Between the deck and the spray tank of an orchard robot stand the electrics, in sealed housings. Design the cover that closes this space at the nose and both sides. It must slide off forward for service. In mm, x aft from the machine's datum, z from the ground:

- Deck: z 610, half width 620, with 9 mm holes at x -740, -300 and 90, 552 either side of the middle.
- Tank underside: z 915, half width 640, nose at x -1115. A 12 mm sponge strip with thirteen 5 mm push-in pins closes the joint; allow for some millimetres of scatter and sag.
- Tank frame inside: to 513 either side, and forward to x -1031. Its front corners are cut off straight, from x -1031, 336 either side, to x -877, 513 either side. Its 2 mm top sheet reaches out over the cover, to 32 mm inside the tank's edge, with its underside at z 913.
- Engine bay from x 203.
- Hatch frame in the nose: 716 wide at the deck, top at z 878.
- A work lamp on each front corner of the deck, behind the point x -1022, 512 either side, with bracket 197 wide, 104 high, 56 deep, facing 30 degrees outward.

Spray, sun, branches. 300 a year.

The cover is large, curved and lightly loaded, and must shrug off chemicals and branches. Rotomoulded HDPE gives a hollow, double-walled body without seams, from a tool that 300 a year can bear. The wall is 4 mm; the hollow section makes it stiff.

In plan it is a U, open at the rear, so it slides off forward past the tank's frame. Both lamps must be unplugged and unscrewed from the deck first: their brackets stand in its corners, and would stop it after 7 mm. Its inner faces lie 520 either side of the middle, 7 mm clear of the frame's sides. At the frame's front corners they have a radius of 20 mm, which leaves some 6 mm; 60 mm would leave only 3 mm, which scatter and frost can use up. Outside it flares from the deck's width to the tank's.

It reaches from z 615 to z 907. The 5 mm below is room for the flanges of six welded threaded bosses, whose stems enter 16 mm holes. Between them the slot stays open and lets water out; the electrics are sealed against the spray that comes in. The 8 mm above squeezes the sponge strip by a third and takes up scatter, for which the frame's top sheet leaves 6 mm; thirteen holes hold its pins.

The bolts must let the cover grow and shrink; in the deck's 9 mm holes they still hold it too tightly. Per metre and degree HDPE grows some 0.14 mm more than the steel deck: in 30 degrees 3.5 mm over the 830 mm between the front and rear bolts, and 4.6 mm over the 1104 mm between left and right, where M8 in 9 mm holes gives 1 mm. The deck's designer is therefore asked to open the front and rear holes to 16 mm, which gives 4 mm each way for the 3 mm that the cover moves there. The middle pair is to become slots, 9 mm wide and 14 mm long across the machine: they locate the cover fore and aft, and give 3 mm to each side for the 2.3 mm it moves. All six bolts get washers 30 mm wide under their heads, and are tightened to only 5 Nm, with thread locker, so that the cover can slide.

An arch in the nose clears the hatch frame by 3 mm. Each front corner has a notch for the lamp, 205 wide, up to 108 above the deck and 62 back from the lamp's point, with a 12 mm hole for its lead. This hole goes through both walls and lets spray into the hollow, where it would stay: 8 mm holes in the foot, at x -850 and 150, 570 either side, drain it into the slot over the deck. Edges have 10 mm radii.

The model, in CadQuery:

```python
"""Skirt."""

import math
import cadquery as cq

SIDES = (-1, 1)
THICK = 12
DECK = 610
DECK_HALF = 620
CORNER_ANGLE = 60
CREASE = 915
BODY_HALF = 640
BODY_REAR = 195
CORNER_R = 130
SKIRT_STATIONS = [(DECK, -1105, -1085, 430, -965, DECK_HALF), (CREASE, -1115, -1090, 430, -965, BODY_HALF)]
SKIRT_WALL = 4
SKIRT_EDGE_R = 10
SKIRT_GAP, STRIP_INSET, STRIP_W = 8, 16, 12  # room for both mouldings' scatter and the floor's sag, filled by a white strip
STRIP_PINS = 13
STRIP_PIN_D = 5
SKIRT_ROOM = [(-1040, 340, 40), (-880, 520, 20), (300, 520)]  # a larger radius than 20 would come too near the frame's corners
ARCH = [(366, DECK - 50), (352, 700, 600), (306, 872, 110), (0, 882, 1500)]
WORK_LAMP_AT, NOTCH_W, NOTCH_H, NOTCH_DEPTH = (-1022, 512), 205, 108, 62
WORK_LAMP_V = 52
INSERT_D = {6: 12, 8: 16, 10: 20}
INSERT_T = 5
SKIRT_BOLTS = [(x, s * 552) for s in SIDES for x in (-740, -300, 90)]
SKIRT_DRAINS, DRAIN_D = [(x, s * 570) for s in SIDES for x in (-850, 150)], 8  # for the spray that enters by the leads' holes
SKIRT_FOOT = DECK + INSERT_T
LEAD_HOLE = 12


def outline(corners, grow=0):
    """A sketch through corners (u, v), or (u, v, radius) where they are rounded."""
    face = cq.Face.makeFromWires(cq.Wire.makePolygon([cq.Vector(c[0], c[1], 0) for c in corners], close=True))
    for u, v, radius in [c for c in corners if len(c) > 2]:
        corner = min(face.Vertices(), key=lambda p: math.hypot(p.X - u, p.Y - v))
        face = face.fillet2D(radius, [corner])
    wire = face.outerWire()
    return cq.Sketch().face(wire.offset2D(grow)[0] if grow else wire)


def symmetric(half, about="v", grow=0):
    """The outline of these corners and of their mirror image in the u or v axis."""
    k = "vu".index(about)
    return outline([*half, *[(*c[:k], -c[k], *c[k + 1:]) for c in half[::-1] if c[k]]], grow)


def sharp_edges(body):
    solid = body.val()

    def is_sharp(edge):
        middle = edge.positionAt(0.5)
        normals = [face.normalAt(middle) for face in edge.ancestors(solid, "Face").Faces()]
        return normals[0].dot(normals[-1]) < 0.95

    return body.edges().filter(is_sharp)


def body_plan(station, inset):
    z, nose, corner_x, corner_y, shoulder_x, half = station
    plan = (
        cq.Workplane("XY", origin=(0, 0, z))
        .moveTo(corner_x, corner_y)
        .lineTo(shoulder_x, half)
        .lineTo(BODY_REAR + 100, half)
        .lineTo(BODY_REAR + 100, -half)
        .lineTo(shoulder_x, -half)
        .lineTo(corner_x, -corner_y)
        .threePointArc((nose, 0), (corner_x, corner_y))
        .close()
    )
    face = cq.Face.makeFromWires(plan.val())
    wire = face.fillet2D(CORNER_R, [v for v in face.Vertices() if v.X < 0]).outerWire()
    return wire.offset2D(-inset)[0] if inset else wire


def lamp_place(s):
    """On the deck at the skirt's corner; z points out of the corner, y up."""
    out_x, out_y = -math.sin(math.radians(CORNER_ANGLE)), s * math.cos(math.radians(CORNER_ANGLE))
    return cq.Plane(
        origin=(WORK_LAMP_AT[0], s * WORK_LAMP_AT[1], DECK),
        xDir=(-out_y, out_x, 0),
        normal=(out_x, out_y, 0),
    )


def skirt_body(inset):
    body = cq.Workplane(obj=cq.Solid.makeLoft([body_plan(station, inset) for station in SKIRT_STATIONS], True))
    body = body.intersect(
        cq.Workplane("XY", origin=(-1500, 0, SKIRT_FOOT + inset)).box(
            BODY_REAR - inset + 1500,
            1600,
            CREASE - SKIRT_GAP - SKIRT_FOOT - 2 * inset,
            centered=(False, True, False),
        )
    )
    body = body.cut(cq.Workplane("XY").placeSketch(symmetric(SKIRT_ROOM, "u", inset)).extrude(1000))
    body = body.cut(
        cq.Workplane("YZ", origin=(SKIRT_ROOM[0][0] + 60, 0, 0))
        .placeSketch(symmetric(ARCH, grow=inset))
        .extrude(-200)
    )
    for s in SIDES:
        notch = (
            cq.Workplane(lamp_place(s))
            .workplane(offset=-NOTCH_DEPTH - inset)
            .moveTo(0, -50)
            .box(
                NOTCH_W + 2 * inset,
                NOTCH_H + inset + 50,
                NOTCH_DEPTH + inset + 100,
                centered=(True, False, False),
            )
            .edges()
            .fillet(10 + inset)
        )
        body = body.cut(notch)
    return sharp_edges(body).fillet(SKIRT_EDGE_R - inset)


def strip_pins():
    """Evenly along the strip's middle."""
    plan = body_plan(SKIRT_STATIONS[1], STRIP_INSET + STRIP_W / 2)
    middle = cq.Wire.assembleEdges([e for e in plan.Edges() if e.Center().x < BODY_REAR])
    return [(p.x, p.y) for p in middle.positions([(k + 0.5) / STRIP_PINS for k in range(STRIP_PINS)])]


skirt = skirt_body(0).cut(skirt_body(SKIRT_WALL))
foot = cq.Workplane("XY", origin=(0, 0, SKIRT_FOOT))
skirt = skirt.cut(foot.pushPoints(SKIRT_BOLTS).circle(INSERT_D[8] / 2).extrude(THICK))
skirt = skirt.cut(foot.pushPoints(SKIRT_DRAINS).circle(DRAIN_D / 2).extrude(THICK))
skirt = skirt.cut(
    cq.Workplane("XY", origin=(0, 0, CREASE - SKIRT_GAP - SKIRT_WALL))
    .pushPoints(strip_pins())
    .circle(STRIP_PIN_D / 2)
    .extrude(SKIRT_WALL)
)
for s in SIDES:  # for the work lamps' leads
    skirt = skirt.cut(
        cq.Workplane(lamp_place(s))
        .workplane(offset=-2 * NOTCH_DEPTH)
        .moveTo(0, WORK_LAMP_V)
        .circle(LEAD_HOLE / 2)
        .extrude(NOTCH_DEPTH + 1)
    )

result = skirt
```
